Rotor shaft for a drone motor; each drone has four, so 200,000 a year.

All heights are from the motor's mounting face. Two ball bearings with 2 mm bores sit at z −0.6 to 1.9 and z 5.7 to 8.2. Shims, 0.2 thick, lie outside them. The rotor's aluminium cap has a 2.00 bore from z 8.4 to 12 and must stay on without a screw. Below the lower shim goes a DIN 6799 clip, 0.4 thick, for a 1.5 groove; it keeps the rotor from flying off with 1.2 N of lift. A cover lies beneath at z −4.8.

The bad day is a lost blade at 10,200 rpm: the other one then pulls sideways with 40 N at z 13.9. The shaft mustn't bend. There is no seal, so it will see damp grass.

With one blade gone, 40 N acts 6.9 mm above the middle of the upper bearing: about 276 N mm. A 2 mm round has a section modulus of 0.785 mm³, so the stress is some 350 MPa. Hardened 420 stainless carries that with ease and stands damp.

The blank is cropped from wire and chamfered in a header, the groove is turned, and the shaft is then hardened and ground. It is 14.2 long, from z −2.2 to 12, and 2.00 across where it passes the bearings.

From z 8.4 up it is 2.02, a press fit in the cap's bore. The shaft goes into the cap from above and the bearings go on from its lower end, so they never have to pass over the thicker part. The groove is 0.45 wide and 1.5 across, with its upper edge at z −0.8, right under the shim. It lies below both bearings, out of reach of the bending. A 0.2 chamfer leads the lower end through cap and bearings.

The part in CadQuery (millimetres):

```python
"""Motor shaft. Here the motor's mounting face lies at z 6, so all heights are 6 more than in the brief."""

import cadquery as cq

BELL_TOP = 18
POD_FLOOR = (4.4, 6)
TUBE_TOP = 13.6
BEARING = (2, 5, 2.5, 6.2, 0.6)  # MF52ZZ: bore, outside, width, flange, its width
SHIM_T, CLIP_T, GROOVE_D, SHAFT_END, PRESS = 0.2, 0.4, 1.5, 3.8, 0.02
HUB_Z, CLIP_TOP = TUBE_TOP + BEARING[4] + SHIM_T, POD_FLOOR[1] - BEARING[4] - SHIM_T


def turned(profile):
    """A half section (r, z) revolved about z."""
    return cq.Workplane("XZ").polyline(profile).close().revolve(360, (0, 0, 0), (0, 1, 0))


r, seat, groove = BEARING[0] / 2, (BEARING[0] + PRESS) / 2, CLIP_TOP - CLIP_T - 0.05
shaft = turned([(0, SHAFT_END), (r - 0.2, SHAFT_END), (r, SHAFT_END + 0.2), (r, groove), (GROOVE_D / 2, groove), (GROOVE_D / 2, CLIP_TOP), (r, CLIP_TOP),
                (r, HUB_Z), (seat, HUB_Z), (seat, BELL_TOP - 0.2), (r - 0.2, BELL_TOP), (0, BELL_TOP)])

result = shaft
```
